Design the upper abutment of a robot's wheel spring. The spring is 40 mm in diameter, 163 mm long when free, 126 mm with the wheel hanging and 100 mm in work, where it pushes up with 270 N, or 320 N on a bump. Its plastic seat has an 8 mm pin, 5 mm long, on the spring's axis. To either side, 36 mm from that axis, the frame offers an 8 mm thick tab with an M8 thread. A fitter must be able to put the spring in loose and compress it with nothing but a spanner from above. 600 a year, for dry indoor use.

The part is a flat beam that two long screws pull down onto the tabs, so the screws themselves are the spring compressor. With M8 × 50 screws and a 6 mm bridge, 44 mm of thread reaches below it. The spring has to come down 163 − 126 = 37 mm, so about 7 mm of thread is engaged before any force builds up.

Laser-cut S235, 6 mm thick, is enough. At the middle 320 × 72 / 4 = 5,760 N·mm acts on a section of 40 − 8.3 = 31.7 mm, which gives 30 MPa. The outline is a 24 mm wide bar with round ends, widened to a 40 mm disc that supports the whole seat. An 8.3 mm hole takes the seat's pin, and 9 mm holes let the screws pass freely while the bridge comes down slightly askew. It is tumbled and zinc-plated.

The part in OpenSCAD (millimetres):

```openscad
// Spring bridge. Its two long screws start in their tabs with the spring free, and draw it down to its fitted length.

$fn = 96;
eps = 0.01;

SIDES = [-1, 1];
TAB = [36, 24];
SPRING_D = 40;
SEAT_HOLE = 8.3;
SPRING_PLATE_T = 6;
SPRING_BOLTS = 72;
CLEAR_M8 = 9;  // ISO 273 medium

SPRING_BOLT_HOLES = [for (way = SIDES) [0, way * SPRING_BOLTS / 2]];

module bore(diameter, low, high, places = [[0, 0]]) {
    for (at = places)
        translate([at[0], at[1], low - eps])
            cylinder(d = diameter, h = high - low + 2 * eps);
}

module bridge() {
    difference() {
        linear_extrude(SPRING_PLATE_T)
            union() {
                hull()
                    for (at = SPRING_BOLT_HOLES)
                        translate(at) circle(d = TAB[1]);
                circle(d = SPRING_D);
            }
        bore(SEAT_HOLE, 0, SPRING_PLATE_T);
        bore(CLEAR_M8, 0, SPRING_PLATE_T, SPRING_BOLT_HOLES);
    }
}

bridge();
```
